A temperature controller and a mains switch are clipped into the front panel of a refrigerated counter. Their 230 V terminals stick out behind it, where a user may reach once the panel is off. Cover them.

Datum: a point on the panel's rear face. The controller's body is centred 24 to the left, 71 wide and 29 high, and its terminals end 59 behind the panel. The switch is centred 49 to the right, 22 wide and 30 high, and is shallower. Two M4 studs, 10 long, stand 79 to each side, with a 5.5 mm collar at their foot.

A bundle of wires, 7 mm thick, comes up from below, 25 to the right. Insulated pipes pass 95 behind the panel. The bay is warm and dusty, and the panel gets washed.

Volume is 2,000 a year. The cover must come off for service.

The cover must insulate and mustn't feed a fire from a loose terminal, so it is flame-retardant ABS (V0). It is small enough for a simple injection mould.

It is a box, 140 x 60 and 76 deep, with 2 mm walls. Inside, 15 mm remains behind the controller's terminals for wires to bend, and the outside stays about 19 mm short of the pipes. Walls lean by 1.5° so that the part leaves the mould, and the rounded edges keep the wall even.

Two ears reach the studs. Their holes are 6.5 mm, to pass over the 5.5 collars so that the rim lies flat on the panel. A notch in the lower rim, 12 wide and 10 high, lets the wires in from below. It opens at the rim, so the cover can be taken off without disconnecting anything.

The model, in CadQuery:

```python
"""Terminal cover.

Origin on the datum. Seen from the front, +x is to the right and +y is down,
where the wires come in; +z points to the rear, away from the panel.
"""

import math

import cadquery as cq

HOOD_X = -180
HOOD_W = 140
HOOD_H = 60
HOOD_D = 76
HOOD_WALL = 2
HOOD_EAR = 9
LOOM_X = -155
SIDES = (-1, 1)


def hood_form(inset):
    """The terminal cover's outside, or so far inside it."""
    outline = (
        cq.Sketch()
        .rect(HOOD_W - 2 * inset, HOOD_H - 2 * inset)
        .vertices()
        .fillet(8 - inset)
        .reset()
    )
    return (
        cq.Workplane("XY")
        .placeSketch(outline)
        .extrude(HOOD_D - inset, taper=1.5)
        .faces(">Z")
        .edges()
        .fillet(4 - inset)
    )


cover = (
    cq.Workplane("XY")
    .slot2D(HOOD_W + 4 * HOOD_EAR, 2 * HOOD_EAR)
    .extrude(HOOD_WALL)
    .union(hood_form(0))
    .cut(hood_form(HOOD_WALL))
)

ear_holes = (
    cq.Workplane("XY")
    .pushPoints([(s * (HOOD_W / 2 + HOOD_EAR), 0) for s in SIDES])
    .circle(6.5 / 2)
    .extrude(4, both=True)
)

notch_lean = 10 / math.tan(math.radians(85))
notch = (
    cq.Workplane("XZ", origin=(LOOM_X - HOOD_X, 0, 0))
    .polyline([(-6, 0), (6, 0), (6 - notch_lean, 10), (-6 + notch_lean, 10)])
    .close()
    .extrude(-HOOD_H)
)

result = cover.cut(ear_holes).cut(notch)
```
